An ornamental wheel for the front of a clock's gear display. It should look like a big old gear, but it meshes with nothing and has to let the gears behind show through.

It is carried by a neck on the gear behind it: 17 mm across, 4 mm high, with a flat 7.7 mm from the axis, tapering by 0.6° a side towards the front. The wheel's back rests on the shoulder round that neck. A fixed washer, 16 mm across, sits 0.5 mm in front of the neck's end, and the wheel must not rub on it. Those 0.5 mm are the gear's end float, so the neck can come forward until it touches the washer.

The outer gears turn on pins whose heads begin 70 mm from the axis. Those heads should stay in view.

It turns at about one turn a minute and carries only its own weight. Bronze look, indoor use, 3,000 a year.

Since nothing meshes with it, the teeth can be chosen for looks: 24 blunt, nearly square ones, 6 mm high, that read from a distance. The wheel is 124 mm across, so its tips stay 8 mm inside the pin heads.

It is moulded in ABS and painted bronze. Six spokes, 2 mm thick, widen from 11 mm at the hub to 22 at the rim and leave open windows between them. The rim is 3 mm thick with a raised bead in front, and a groove behind the bead keeps the wall even. Three spokes carry a small dimple.

The hub is 3.7 mm high, 0.3 mm lower than the neck. A hub as high as the neck wouldn't keep clear of the washer: at the flat the washer reaches 0.1 mm over the hub's edge, and the two could rub when the gear has floated forward. With the lower hub, only the neck meets the washer. The hub's bore is 17.25 mm with a flat at 7.8 mm, which leaves room for glue, while the flat takes the drive. A recess in the hub's face avoids a thick section around the bore.

The model, in FreeCAD:

```python
"""Open wheel."""

import math

import FreeCAD as App
import Part
from FreeCAD import Vector

DRAFT = 1
SEAT_DRAFT = 0.6
PLAY = 0.25
NECK_D = 17
NECK_FLAT = 7.7
WHEEL_TIP, WHEEL_ROOT, WHEEL_IN, WHEEL_HUB, WHEEL_T, WHEEL_HUB_H = 62, 56, 50.5, 20, 3, 3.7  # hub lower than the 4 mm neck
WHEEL_TEETH = 24
SPOKES = 6
SPOKE_T = 2
SPOKE_IN = 11
SPOKE_OUT = 22
DIMPLES, DIMPLE_R, DIMPLE_D, DIMPLE_H = 3, 30, 2.5, 0.5

O = Vector(0, 0, 0)
Z = Vector(0, 0, 1)


def bead(r, half_width, z):
    start, end = Vector(r - half_width, 0, z), Vector(r + half_width, 0, z)
    arc = Part.Arc(start, Vector(r, 0, z + 0.8 * half_width), end).toShape()
    return Part.Face(Part.Wire([arc, Part.makeLine(end, start)])).revolve(O, Z, 360)


def flip(v):
    return Vector(v.x, -v.y, v.z)


def polygon(*points):
    return Part.Face(Part.makePolygon([*points, points[0]]))


def cone_wall(bottom, top, center, angle):
    return Part.makeLine(bottom, top).revolve(center, Z, math.degrees(angle))


def close_walls(walls, height):
    """Solid between z = 0 and height inside a ring of walls, listed in order around it."""
    faces = list(walls)
    for z in (0, height):
        edges = [
            e for wall in walls for e in wall.Edges
            if not e.Degenerated and all(abs(v.Z - z) < 1e-6 for v in e.Vertexes)
        ]
        faces.append(Part.Face(Part.Wire(edges)))
    skin = Part.makeCompound(faces)
    skin.sewShape()
    return Part.Solid(Part.Shell(skin.Faces))


# one tooth on the x axis, with the root up to the next tooth
inset = WHEEL_T * math.tan(math.radians(DRAFT))
flank_a = math.radians(80)
flank_n = Vector(math.cos(flank_a), math.sin(flank_a), 0)
flank_d = flank_n.dot(Vector(WHEEL_ROOT - 1, 8.5 / 2, 0))  # from the wheel axis to the flank
corner_a = math.acos(flank_d / WHEEL_ROOT)
foot_a = flank_a - corner_a

foot = Vector(WHEEL_ROOT * math.cos(foot_a), WHEEL_ROOT * math.sin(foot_a), 0)
foot_top = foot - flank_n * inset + Z * WHEEL_T
root_top = foot * (1 - inset / WHEEL_ROOT) + Z * WHEEL_T
tip = Vector(WHEEL_TIP, (flank_d - WHEEL_TIP * flank_n.x) / flank_n.y, 0)
tip_top = Vector(
    WHEEL_TIP - inset,
    (flank_d - inset - (WHEEL_TIP - inset) * flank_n.x) / flank_n.y,
    WHEEL_T,
)
tooth = [
    cone_wall(flip(foot), flip(foot_top), flip(foot), corner_a),
    polygon(flip(foot), flip(tip), flip(tip_top), flip(foot_top)),
    polygon(flip(tip), tip, tip_top, flip(tip_top)),
    polygon(tip, foot, foot_top, tip_top),
    cone_wall(foot, root_top, foot, corner_a),
    cone_wall(foot, root_top, O, 2 * math.pi / WHEEL_TEETH - 2 * foot_a),
]
toothed = [
    wall.rotated(O, Z, (i + 0.5) * 360 / WHEEL_TEETH)
    for i in range(WHEEL_TEETH)
    for wall in tooth
]
rim = (
    close_walls(toothed, WHEEL_T)
    .cut(Part.makeCone(WHEEL_IN, WHEEL_IN + 0.3, WHEEL_T))
    .fuse(bead(WHEEL_IN + 1.8, 1.2, WHEEL_T))
)

# only the sides of a spoke are drafted, its ends are buried in the hub and the rim
spoke = [
    Vector(WHEEL_HUB - 2, -SPOKE_IN / 2, 0),
    Vector(WHEEL_IN + 1, -SPOKE_OUT / 2, 0),
    Vector(WHEEL_IN + 1, SPOKE_OUT / 2, 0),
    Vector(WHEEL_HUB - 2, SPOKE_IN / 2, 0),
]
spoke_slope = math.atan2((SPOKE_OUT - SPOKE_IN) / 2, WHEEL_IN + 1 - (WHEEL_HUB - 2))
spoke_inset = SPOKE_T * math.tan(math.radians(DRAFT)) / math.cos(spoke_slope)
spoke_top = [Vector(p.x, p.y - math.copysign(spoke_inset, p.y), SPOKE_T) for p in spoke]
spoke_solid = close_walls(
    [polygon(spoke[i - 1], spoke[i], spoke_top[i], spoke_top[i - 1]) for i in range(4)],
    SPOKE_T,
)
spokes = [spoke_solid.rotated(O, Z, i * 360 / SPOKES) for i in range(SPOKES)]

hub = polygon(*[
    Vector(x, 0, z)
    for x, z in [
        (0, 0), (WHEEL_HUB, 0), (WHEEL_HUB - 0.4, WHEEL_HUB_H), (WHEEL_HUB - 2.4, WHEEL_HUB_H), (WHEEL_HUB - 3, SPOKE_T),
        (NECK_D / 2 + 2.6, SPOKE_T), (NECK_D / 2 + 2, WHEEL_HUB_H), (0, WHEEL_HUB_H),
    ]
]).revolve(O, Z, 360)

dimple = Part.makeCone(
    DIMPLE_D / 2 - DIMPLE_H, DIMPLE_D / 2, DIMPLE_H, Vector(DIMPLE_R, 0, SPOKE_T - DIMPLE_H)
)
dimples = [dimple.rotated(O, Z, 360 / SPOKES + i * 360 / DIMPLES) for i in range(DIMPLES)]

seat_r = (NECK_D + PLAY) / 2
seat_flat = NECK_FLAT + PLAY / 2
seat_y = math.sqrt(seat_r**2 - seat_flat**2)
seat_a = math.atan2(seat_y, seat_flat)
seat_growth = WHEEL_HUB_H * math.tan(math.radians(SEAT_DRAFT))
seat_corner = Vector(seat_flat, seat_y, 0)
flat_top = seat_corner + Vector(seat_growth, 0, WHEEL_HUB_H)
round_top = seat_corner * (1 + seat_growth / seat_r) + Z * WHEEL_HUB_H
seat = close_walls(
    [
        polygon(flip(seat_corner), seat_corner, flat_top, flip(flat_top)),
        cone_wall(seat_corner, flat_top, seat_corner, seat_a),
        cone_wall(seat_corner, round_top, O, 2 * math.pi - 2 * seat_a),
        cone_wall(flip(seat_corner), flip(round_top), flip(seat_corner), seat_a),
    ],
    WHEEL_HUB_H,
)

result = (
    rim.multiFuse(spokes + [hub])
    .cut(dimples)
    .cut(bead(WHEEL_IN + 2.4, 1.4, 0))  # cores the rim from behind
    .cut(seat)
    .removeSplitter()
)
Part.show(result)
```
